Last piece of a robot arm, between the wrist's final joint and any tool.
- Datum: the joint's output face, with the tool in +z.
- Joint: 12 mm pilot, 3 mm high; four M3 threads on a 29.5 mm circle at 45°; a 3 mm dowel, 3 mm high, at (0, −10.75). Its fixed housing, 65 mm across, begins 5 mm behind the face; a 50 mm hub and screw heads on it reach to 2 mm behind the face.
- A fixed band, 74 mm across, ends at z = −14. This part should cover the housing between.
- Tool side at z = 19, to ISO 9409-1-50-4-M6: four M6 on 50 mm at 45°, 31.5 mm recess, 6 mm pin at (25, 0).
- Wires come up the centre to an M8 socket facing −x at z = 9.
- Load: 3.5 kg of tool and object, 20 N m of twist.
- Ten a year, for indoor use; tools are changed often.

The standard fixes the tool side and the joint fixes the other, so the work lies in fitting both into 19 mm. The part is turned from 6061, so recess and pilot bore run true to each other, and the hole patterns follow on the mill. Anodising protects the faces from tool changes.

The M3 screws must go in from the tool side. They sit in 6.2 mm pockets with 7 mm of metal under the heads, and share 20 N m as 340 N each. The pockets break the 31.5 mm recess at four places; the wall between them still centres the tool. The M6 threads use the full 19 mm. They are open behind, so a tool screw must reach in no further than that: 2 mm beyond stands the fixed hub, and a longer screw would jam the joint.

A skirt bored to 66 mm reaches back to z = −13.4. It clears the fixed housing by 0.5 mm and ends 0.6 mm from the band. From the 12 mm centre bore, a 6.5 mm cross hole leads the wires to the socket's 8 mm thread.

The part in FreeCAD (millimetres):

```python
"""Tool flange."""

import math

import FreeCAD as App
import Part
from FreeCAD import Vector


def ring_of(diameter, count, start=0):
    """Points on a bolt circle."""
    return [(diameter / 2 * math.cos(a), diameter / 2 * math.sin(a)) for a in (math.radians(start + 360 * k / count) for k in range(count))]


FACE = [-110, 94, -83, 88, -168.5, 22, -19]  # each joint's output face, along its axis from the origin of the link that it turns
SEAM = 0.6
SMALL_D = 74
TOOL_BAND = (-44, -14)
SHELL_POCKET = 6.2
CLEAR = {2.5: 2.9, 3: 3.4, 4: 4.5, 5: 5.5, 6: 6.6, 8: 9}  # ISO 273 clearance holes
PLAY = 0.04
PILOT_D = 12
DOWEL_D = 3
DOWEL_DEEP = 5

od, foot_pcd = 65, 29.5
feet, dowel = ring_of(foot_pcd, 4, 45), (0, 4 - foot_pcd / 2)
SMALL_SOLE = 7
TOOL_HOLES, TOOL_RECESS, TOOL_RECESS_DEEP, TOOL_PIN, TOOL_PIN_AT = ring_of(50, 4, 45), 31.5, 5, 6, (25, 0)  # ISO 9409-1-50-4-M6
TOOL_SOCKET_Z = 9
UP, DOWN, INWARD = Vector(0, 0, 1), Vector(0, 0, -1), Vector(1, 0, 0)


def bores(part, points, way, diameter, depth):
    """The part with holes that start at the points and run that way."""
    return part.cut([Part.makeCylinder(diameter / 2, depth, Vector(*p), way) for p in points])


def half_section(*outline):
    """The face of a turned piece from its corners (diameter, z) or (diameter, z, chamfer)."""
    given, points = [Vector(p[0] / 2, 0, p[1]) for p in outline], []
    for k, corner in enumerate(outline):
        if len(corner) > 2:
            for n in (given[k - 1], given[(k + 1) % len(given)]):
                along = n - given[k]
                points.append(given[k] + along * (corner[2] / along.Length))
        else:
            points.append(given[k])
    return Part.Face(Part.makePolygon(points + [points[0]]))


face, skirt = -FACE[6], TOOL_BAND[1] + SEAM
section = half_section((od + 1, skirt), (SMALL_D, skirt, 0.5), (SMALL_D, face, 1), (TOOL_RECESS, face, 0.5), (TOOL_RECESS, face - TOOL_RECESS_DEEP),
                       (PILOT_D, face - TOOL_RECESS_DEEP), (PILOT_D, 0, 0.4), (od + 1, 0))
flange = section.revolve(Vector(0, 0, 0), Vector(0, 0, 1), 360)
flange = bores(flange, [(x, y, face) for x, y in TOOL_HOLES], DOWN, 6, face)
flange = bores(flange, [(*TOOL_PIN_AT, face)], DOWN, TOOL_PIN, 7)
flange = bores(flange, [(x, y, face) for x, y in feet], DOWN, CLEAR[3], face)
flange = bores(flange, [(x, y, face) for x, y in feet], DOWN, SHELL_POCKET, face - SMALL_SOLE)
flange = bores(flange, [(*dowel, 0)], UP, DOWEL_D + PLAY, DOWEL_DEEP)
flange = bores(flange, [(-SMALL_D / 2, 0, TOOL_SOCKET_Z)], INWARD, 6.5, SMALL_D / 2)  # way to the tool socket
flange = bores(flange, [(-SMALL_D / 2, 0, TOOL_SOCKET_Z)], INWARD, 8, 12)

result = flange.removeSplitter()
Part.show(result)
```
